A screwdriver moves in and out on two parallel rods, one above the other, guided by ball bushings.

- Each rod runs in two bushings of 12 mm bore, in a block 80 mm long.
- Travel: 270 mm. At each end a rubber washer 5 mm thick, on the rod, meets the block.
- The front end sits 5 mm deep in a head, the rear end against a flat tail plate. Both are held by M6 screws along the rod's axis.
- Fully out, an operator may lean down on the tool with 100 N, 333 mm ahead of the block and 43 mm beside the rods, which lie 34 mm apart.
- The rods are uncovered, and hands touch them.
- 24 are needed a year.

Ball bushings run on the rod itself, so it must be hard, round and smooth. Ground, hardened and chromed shafting is sold that way at 12 mm, and the chrome stands up to damp hands.

The length adds up from the travel: 80 mm of block, 270 mm of stroke, two 5 mm washers and 5 mm in the head make 365 mm.

A 100 N lean gives 100 × 333 / 2 = 16.7 N m on each rod. It also twists the pair: 100 × 43 / 34 = 126 N sideways on each, or 35 N m over the 275 mm outside the block. Together that is about 230 MPa, which this steel takes.

Only the ends are worked. They are faced square, because the head and the tail plate pull against them, and chamfered 0.5 mm so that the rod enters the bushings without catching a ball. An M6 thread 14 mm deep goes into each end.

The model, in build123d:

```python
"""Reach rod."""

import math
from collections import defaultdict
from typing import NamedTuple
from build123d import *

UP = (0, 0, 1)
DOWN = (0, 0, -1)
PITCH = {4: 0.7, 5: 0.8, 6: 1, 8: 1.25, 10: 1.5, 12: 1.75}
LEAD_IN = 0.5


class Bore(NamedTuple):
    """A hole from its mouth inward. kind: cut (by an earlier step), drill, tap or ream; sink, far_sink: 90 degree mouths; seat: a wider first step."""

    at: tuple
    along: tuple
    d: float
    depth: float
    kind: str = "drill"
    sink: float = 0
    seat: tuple = ()
    blind: bool = False
    pitch: float = 0
    far_sink: float = 0


def drilled(d, points, depth, along=DOWN, **more):
    return [Bore(p, along, d, depth, **more) for p in points]


def tapped(size, points, depth, along=DOWN, pitch=0, **more):
    return drilled(size, points, depth, along, kind="tap", pitch=pitch or PITCH[size], **more)


def plain_profile(d, length):
    return [(d / 2, 0), (d / 2, length)]


def end_taps(size, length, depth):
    return tapped(size, [(0, 0, 0)], depth, UP, blind=True) + tapped(size, [(0, 0, length)], depth, blind=True)


REACH = 270
BEAM_FRONT = -262
BLOCK_L = 80
ROD_D = 12
ROD_SEAT = (12.2, 5)
WASHER_T = 5
HEAD_X = BEAM_FRONT - WASHER_T
TAIL_T = 6
TAIL_X = BEAM_FRONT + BLOCK_L + REACH + WASHER_T + TAIL_T
ROD_L = TAIL_X - TAIL_T - HEAD_X + ROD_SEAT[1]
REACH_ROD, REACH_ROD_HOLES = plain_profile(ROD_D, ROD_L), end_taps(6, ROD_L, 14)
ON_END = (Align.CENTER, Align.CENTER, Align.MIN)
CUT = Mode.SUBTRACT


def spin(points, mode=Mode.ADD):
    """Revolves a half section, given as (radius, height), about z."""
    with BuildSketch(Plane.XZ) as half:
        Polygon(*points, align=None)
    revolve(half.sketch, Axis.Z, mode=mode)


def drill(holes):
    """Cuts the holes, like ones together."""
    patterns = defaultdict(list)
    for hole in holes:
        patterns[hole._replace(at=(), along=())].append(Plane(hole.at, z_dir=hole.along))
    for hole, mouths in patterns.items():
        with Locations(*mouths):
            Cylinder(hole.d / 2, hole.depth, align=ON_END, mode=CUT)
            if hole.kind == "tap" and hole.blind:
                Cylinder(tap_drill(hole) / 2, hole.depth + 3 * hole.pitch, align=ON_END, mode=CUT)
            if hole.sink:
                Cone(hole.sink / 2, hole.d / 2, (hole.sink - hole.d) / 2, align=ON_END, mode=CUT)
            if hole.far_sink:
                cone = (hole.far_sink - hole.d) / 2
                with Locations((0, 0, hole.depth - cone)):
                    Cone(hole.d / 2, hole.far_sink / 2, cone, align=ON_END, mode=CUT)
            if hole.seat:
                Cylinder(hole.seat[0] / 2, hole.seat[1], align=ON_END, mode=CUT)


def tap_drill(hole):
    return math.ceil(10 * (hole.d - hole.pitch) - 1e-6) / 10


def chamfered(profile):
    """A stepped profile from axis to axis, with a lead-in on each outside corner."""
    points = [(0, profile[0][1]), *profile, (0, profile[-1][1])]
    out = [points[0]]
    for before, corner, after in zip(points, points[1:], points[2:]):
        back, on = (Vector(before) - Vector(corner)).normalized(), (Vector(after) - Vector(corner)).normalized()
        outside = on.cross(back).Z > 0
        out += [tuple(Vector(corner) + way * LEAD_IN)[:2] for way in (back, on)] if outside else [corner]
    return out + [points[-1]]


profile = REACH_ROD
holes = REACH_ROD_HOLES
grooves = ()

with BuildPart() as piece:
    spin(chamfered(profile))
    for d, low, high in grooves:
        spin([(d / 2, low), (d, low), (d, high), (d / 2, high)], CUT)
    drill(holes)

result = piece.part
```
